- Lies on the face of a 400 A breaker, as the back of a rack-and-pinion drive that moves the breaker's toggle.
- Datum: middle of the breaker's face, which is 255 x 140; x right, y up.
- The toggle is 32 wide in y. Near the face, its knob sweeps from x = -30.3 to 39.2.
- The rack slides along x over the plate, between x = -119.4 and 46.8, 48 wide.
- The pinion's hub, 16 across, turns at (-53, 26) and needs a bearing here. The shaft takes up to 16.8 N m at a pitch radius of 27.
- A cover over the drive has a rim from x = -122 to 50 and y = -27 to 27, and a round of 64 about the pinion. The plate must close it from behind.
- M5 threads in the breaker: (-70, -33), (30, -33), (30, 33), (-8, 33).
- 1,600 a year.

The plate has three jobs: a flat track for the rack, a bearing for the pinion, and a back for the cover. Flat steel 2 thick does all three, and leaves the drive close to the toggle.

The tooth force is 16.8/0.027 = 620 N, or 660 N with the teeth's push apart. If this plate takes half, over 1.7 of its thickness, its bearing sees 330/(16 x 1.7) = 12 MPa, which is light for steel. The hole is 16.2.

The outline follows the cover, from -122 to 50, with a lobe up to y = 60 behind the pinion. It stays within the breaker's face. The toggle's slot runs from -36 to 42 and is 36 wide, so it clears the knob by at least 2 all round. Four 5.5 holes let the cover's screws pass into the breaker.

Galvanised sheet needs no further finish. At 1,600 a year a laser-cut blank, tumbled so that its edges do not scrape the rack, is cheaper than a die.

The part in OpenSCAD (millimetres):

```openscad
// Large operator plate.

$fn = 96;

PLATE = 2;
M5_CLEAR = 5.5;
SLIP = 0.2;
SHAFT_X = 227;
OFF = 90;  // of the handle from on
RESET = 110;  // at reset it relatches a tripped breaker, and takes padlocks
BREAKER_X = 280;
RACK_PLAY = 0.25;
RACK_END_PLAY = 0.16;
PINION_AT = [SHAFT_X - BREAKER_X, 26];
OVERTRAVEL = RESET / OFF;
HOUSING_WALL = 2.75;
PINION_HUB = 16;

// The rotary operator, from the middle of the breaker's face
module_size = 1.5;
teeth = 36;
rack_span = [-98, 16];
rack_wide = 48;  // round the toggle
slot = [-36, 42, 36];  // for the toggle in plate and housing: left, right, wide
plate_wide = 80;
lobe = [[-18, 40], [-32, 60], [-74, 60]];  // of the plate, under the pinion
screws = [[-70, -33], [30, -33], [30, 33], [-8, 33]];

pitch_radius = module_size * teeth / 2;
travel = pitch_radius * OFF * PI / 180;  // of the rack, from on to off
channel = [
    rack_span[0] - travel / 2 - RACK_END_PLAY,
    rack_span[1] + travel * (OVERTRAVEL - 0.5) + RACK_END_PLAY
];
left = round(channel[0] - HOUSING_WALL);
right = round(channel[1] + HOUSING_WALL);
half = plate_wide / 2;

corner_radius = 4;
slot_radius = 1;
eps = 0.01;

corners = concat(
    [[left, -half], [right, -half], [right, half]],
    lobe,
    [[left, rack_wide / 2 + RACK_PLAY + HOUSING_WALL]]
);

// A polygon with all its corners rounded, inner and outer.
module outline(points, radius) {
    offset(r = radius) offset(delta = -radius)
        offset(r = -radius) offset(delta = radius)
            polygon(points);
}

module circles(spots, diameter) {
    for (spot = spots)
        translate(spot) circle(d = diameter);
}

module toggle_slot() {
    offset(r = slot_radius) offset(delta = -slot_radius)
        translate([slot[0], -slot[2] / 2])
            square([slot[1] - slot[0], slot[2]]);
}

module plate() {
    difference() {
        linear_extrude(height = PLATE)
            outline(corners, corner_radius);
        translate([0, 0, -eps])
            linear_extrude(height = PLATE + 2 * eps) {
                toggle_slot();
                circles([PINION_AT], PINION_HUB + SLIP);
                circles(screws, M5_CLEAR);
            }
    }
}

plate();
```
